In a servo's gear train, this compound gear takes the drive from the motor. It turns freely on a fixed 2 mm steel pin at up to 3,620 rpm and passes 0.027 N m at stall. Heights count from the seat it runs on. A brass pinion with 9 teeth, module 0.3, 20 degrees, shift +0.4, stands 8.25 mm away and reaches from -0.8 to 1.7 mm. The gear drives a wheel of 36 teeth, module 0.4, 25 degrees, shift -0.45, 9.0 mm away on the same side, whose face lies from 1.4 to 2.7 mm. Another gear stands on top of this one at 3.0 mm, and the pair can float up by 0.3. The parts are greased. 200,000 a year.

Rubbing speed decides the material. At 3,620 rpm the bore slides on the pin at 3.14 x 2 x 3,620 / 60 = 380 mm/s, so the gear is moulded in acetal, which runs well on steel and brass. At stall, 0.027 N m at a 1.8 mm pitch radius is 15 N, or about 64 MPa at the pinion's tooth roots. That is close to acetal's strength, so it is to be tested.

The centres give a 46-tooth wheel below and a 9-tooth pinion above, in one piece. The wheel is 0.9 mm thick. Raised by its full float, its top reaches 1.2 mm and still clears the next wheel at 1.4.

The pinion runs from 0.9 to 3.0 mm and spans the driven face. Its shift of +0.45 strengthens the roots, and stub teeth of 0.9 module keep some land at the tips. There is 0.42 mm of wall between roots and bore.

The bore is 2.04 mm, a greased running fit. The pinion's upper tooth ends are chamfered 0.2 mm for assembly.

The part in CadQuery (millimetres):

```python
"""First gear. The seat it runs on, from which the brief counts heights, lies at z = 21.4 here."""

import math
import cadquery as cq

FINE_LEAD_IN = 0.2
EDGE_BREAK = 0.1
ROOT_CLEARANCE = 0.25  # in modules, like shift, addendum and dedendum
FLANK_ARCS = ((0, 0.04, 0.12), (0.12, 0.26, 0.45), (0.45, 0.7, 1))  # three arcs follow each involute, through these shares of its height


class Teeth:
    def __init__(self, count, module, pressure_angle, shift, addendum, dedendum, backlash):
        self.count = count
        self.module = module
        self.pressure_angle = pressure_angle
        self.shift = shift
        self.addendum = addendum
        self.dedendum = dedendum
        self.backlash = backlash


def stage(pinion, wheel, module, pressure_angle, shift, backlash, stub=0.9, wheel_addendum=1):
    """The pinion is shifted out and the wheel in by the same amount; a stub pinion keeps its tip lands; the backlash comes off the wheel."""
    return (Teeth(pinion, module, pressure_angle, shift, stub, wheel_addendum + ROOT_CLEARANCE, 0),
            Teeth(wheel, module, pressure_angle, -shift, wheel_addendum, stub + ROOT_CLEARANCE, backlash))


_, FIRST_WHEEL = stage(9, 46, 0.3, 20, 0.4, 0.06, stub=1)
FIRST_PINION, _ = stage(9, 36, 0.4, 25, 0.45, 0.05, wheel_addendum=1.1)  # longer tips keep the overlap as both gears lean on their pins


def tip_radius(teeth):
    return teeth.module * (teeth.count / 2 + teeth.addendum + teeth.shift)


FIRST_WHEEL_Z = (21.4, 22.3)
FIRST_TOP = 24.4
MIDDLE_PIN = (2, 16)
BORE_PLAY = 0.04
FIRST_BORE = MIDDLE_PIN[0] + BORE_PLAY


def turn(profile):
    """Revolves a profile of (diameter, z) about the Z axis; it is closed along the axis."""
    points = [(d / 2, z) for d, z in profile]
    ends = [(0, profile[-1][1]), (0, profile[0][1])]
    return cq.Workplane("XZ").polyline(points + ends).close().revolve(360, (0, 0, 0), (0, 1, 0))


def seat(d, mouth, floor, lead_in):
    """Profile of a parallel seat with a chamfered mouth."""
    return [(d + 2 * lead_in, mouth), (d, mouth + math.copysign(lead_in, floor - mouth)), (d, floor)]


def polar(r, angle):
    return r * math.cos(angle), r * math.sin(angle)


def toothed(teeth, z):
    """Involute teeth with round roots, one tooth on +x."""
    count, module = teeth.count, teeth.module
    alpha, pitch = math.radians(teeth.pressure_angle), 2 * math.pi / count
    base, tip = module * count / 2 * math.cos(alpha), tip_radius(teeth)
    root = tip - (teeth.addendum + teeth.dedendum) * module
    foot = root + ROOT_CLEARANCE * module
    start = max(base, foot)

    def half_tooth(r):
        roll = math.acos(min(base / r, 1))
        return (math.pi / 2 + 2 * teeth.shift * math.tan(alpha) - teeth.backlash / module) / count + math.tan(alpha) - alpha - math.tan(roll) + roll

    def flank(r, side, k):
        return polar(r, k * pitch + side * half_tooth(r))

    arcs = [[start + share * (tip - start) for share in shares] for shares in FLANK_ARCS]
    sketch = cq.Workplane("XY", origin=(0, 0, z)).moveTo(*flank(foot, -1, 0))
    for k in range(count):
        if foot < base:
            sketch = sketch.lineTo(*flank(base, -1, k))
        for _, middle, upper in arcs:
            sketch = sketch.threePointArc(flank(middle, -1, k), flank(upper, -1, k))
        sketch = sketch.threePointArc(polar(tip, k * pitch), flank(tip, 1, k))
        for lower, middle, _ in reversed(arcs):
            sketch = sketch.threePointArc(flank(middle, 1, k), flank(lower, 1, k))
        if foot < base:
            sketch = sketch.lineTo(*flank(foot, 1, k))
        sketch = sketch.threePointArc(polar(root, (k + 0.5) * pitch), flank(foot, -1, k + 1))
    return sketch.close()


def break_teeth(tip, z, way, size):
    """Cutter that chamfers the tooth ends at height z, which look along way, so that they slide into mesh."""
    return (
        cq.Workplane("XZ")
        .polyline([(tip - 2 * size, z + way * size), (tip + size, z + way * size), (tip + size, z - 2 * way * size)])
        .close()
        .revolve(360, (0, 0, 0), (0, 1, 0))
    )


def gear_bore(d, low, high):
    return turn([*seat(d, low, high - EDGE_BREAK, FINE_LEAD_IN), (d + 2 * EDGE_BREAK, high)])


low, high = FIRST_WHEEL_Z
result = (
    toothed(FIRST_WHEEL, low).extrude(high - low)
    .union(toothed(FIRST_PINION, high).extrude(FIRST_TOP - high))
    .cut(break_teeth(tip_radius(FIRST_PINION), FIRST_TOP, 1, FINE_LEAD_IN))
    .cut(gear_bore(FIRST_BORE, low, FIRST_TOP))
)
```
